This is one of the two rolling shells of a robot's front ball wheel. It spins freely on a cross axle and runs on hard indoor floors. The number needed is 40 a year.

All distances are from the ball's centre, along the cross axle.
- Rolling surface: a sphere of 74 mm diameter, starting 3.5 mm out.
- Two bearings, 16 mm outside and 5 mm wide, at 9 to 14 and 21 to 26 mm. Their outer rings turn with the shell.
- A loose steel ring between them has a groove 14.2 mm across and 3.4 mm wide, at 17.5 mm. Use it to keep the shell on.
- A clip, 12 mm across, lies just beyond the outer bearing.
- The axle, 8 mm thick, ends at 36 mm; a small roller in it is flush with the sphere.
- A main shaft crosses the centre at right angles, 9.8 mm thick out to a radius of 28.5 mm and 6 mm beyond. A disc's hub, 26 mm across, reaches 7.5 mm out.
- Load: 110 N anywhere on the sphere.

The shell has to be round, tough and kind to floors. Acetal does this and turns well, and 40 a year don't pay for a mould. The dome is turned first; soft jaws then hold it for the bore.

The bearing seat is 15.94 mm, a light press on 16 mm rings, and ends in a shoulder at 26 mm that stops the outer bearing. The floor's load points at the ball's centre and puts up to 110 x 23.5 / 12 = 215 N on the inner bearing.

Inside, a recess of 31.5 mm radius, 5.6 mm deep from the centre plane, clears the thick shaft by 0.7 mm. A second one, 29 mm across, clears the hub. A 13.5 mm bore gives room for the clip, and an 8.6 mm hole at the pole for the axle's end.

An M3 thread at 17.5 mm, reached through a 3.2 mm hole from outside, takes a set screw into the ring's groove. Shallow seams, 0.5 mm deep, run over the outside.

The part in FreeCAD (millimetres):

```python
"""Ball half."""

import FreeCAD as App
import Part
from FreeCAD import Vector
from math import asin, cos, degrees, radians, sin, tan

BALL_R = 37
BALL_GAP = 7
BALL_BEARINGS = (9, 21)
HALF_SEAT_D = 15.94
KEEPER_Z, KEEPER_MOUTH = 17.5, 17  # a set screw in the groove of a ring between its bearings keeps each half on
POLE_D = 8.6
SEAM_R, SEAM_DEPTH, SEAM_SPAN, SEAM_RING = 1, 0.5, (14, 53), 58
O = Vector(0, 0, 0)
X = Vector(1, 0, 0)
Y = Vector(0, 1, 0)
Z = Vector(0, 0, 1)
TAP_DRILL = {2: 1.6, 2.5: 2.05, 3: 2.5, 4: 3.3, 5: 4.2, 6: 5, 10: 9}
THREAD_PITCH = {2: 0.4, 2.5: 0.45, 3: 0.5, 4: 0.7, 5: 0.8, 6: 1, 10: 1}


def polar(r, angle):
    return r * cos(radians(angle)), r * sin(radians(angle))


def blind(at, along, d, deep):
    """A plain hole that ends in the drill's point."""
    return {"at": Vector(*at), "along": along, "d": d, "drilled": deep}


def tapped(at, along, m, deep=None, through=None):
    """A metric thread: blind and so deep, or through so much metal."""
    return {"at": Vector(*at), "along": along, "d": TAP_DRILL[m], "tap": m, **({"through": through} if through else {"deep": deep, "drilled": deep + 3 * THREAD_PITCH[m]})}


def drill(shape, holes):
    """Cuts a table of holes into a shape."""
    tools = []
    for h in holes:
        along = h["along"]
        start = h["at"] - along
        if "tap" in h:
            length = h["through"] + 2 if "through" in h else h["deep"] + 1
            tools.append(Part.makeCylinder(h["tap"] / 2, length, start, along))
        if "drilled" in h:
            r = h["d"] / 2
            length = h["drilled"] + 1
            tools += [Part.makeCylinder(r, length, start, along), Part.makeCone(r, 0, r / tan(radians(59)), start + along * length, along)]
    return shape.cut(tools)


HALF_BORE = [(31.5, BALL_GAP / 2), (31.5, 5.6), (14.5, 5.6), (14.5, 8), (8.5, 8), (HALF_SEAT_D / 2, 8.5), (HALF_SEAT_D / 2, BALL_BEARINGS[1] + 5),
             (6.75, BALL_BEARINGS[1] + 5), (6.75, 28.5), (POLE_D / 2, 28.5)]
SEAM_CIRCLE = BALL_R + SEAM_R - SEAM_DEPTH
KEEPER_HOLES = [blind((0, BALL_R - 3, KEEPER_Z), -Y, 3.2, BALL_R - 3 - KEEPER_MOUTH), tapped((0, KEEPER_MOUTH, KEEPER_Z), -Y, 3, through=KEEPER_MOUTH - HALF_SEAT_D / 2)]

part = Part.makeSphere(BALL_R, O, Z, degrees(asin(BALL_GAP / 2 / BALL_R)), 90, 360).rotated(O, Z, 45)

profile = [(0, 0), (HALF_BORE[0][0], 0), *HALF_BORE[1:], (POLE_D / 2, BALL_R + 1), (0, BALL_R + 1), (0, 0)]
bore = Part.Face(Part.makePolygon([Vector(x, 0, z) for x, z in profile])).revolve(O, Z, 360)
part = part.cut(bore)

ends = [Vector(*polar(SEAM_CIRCLE, 90 - a), 0) for a in SEAM_SPAN]
circle = Part.Circle(ends[0], Z.cross(ends[0]), SEAM_R).toShape()
seam = Part.Face(Part.Wire([circle])).revolve(O, -Z, SEAM_SPAN[1] - SEAM_SPAN[0])
seam = seam.fuse([Part.makeSphere(SEAM_R + 0.01, end) for end in ends])
seam = seam.rotated(O, X, 90)
part = part.cut([seam.rotated(O, Z, 90 * i) for i in range(4)])

ring_r, ring_z = polar(SEAM_CIRCLE, 90 - SEAM_RING)
part = part.cut(Part.makeTorus(ring_r, SEAM_R, Vector(0, 0, ring_z)))

part = drill(part, KEEPER_HOLES[:1])
part = drill(part, KEEPER_HOLES[1:])

result = part
Part.show(result)
```
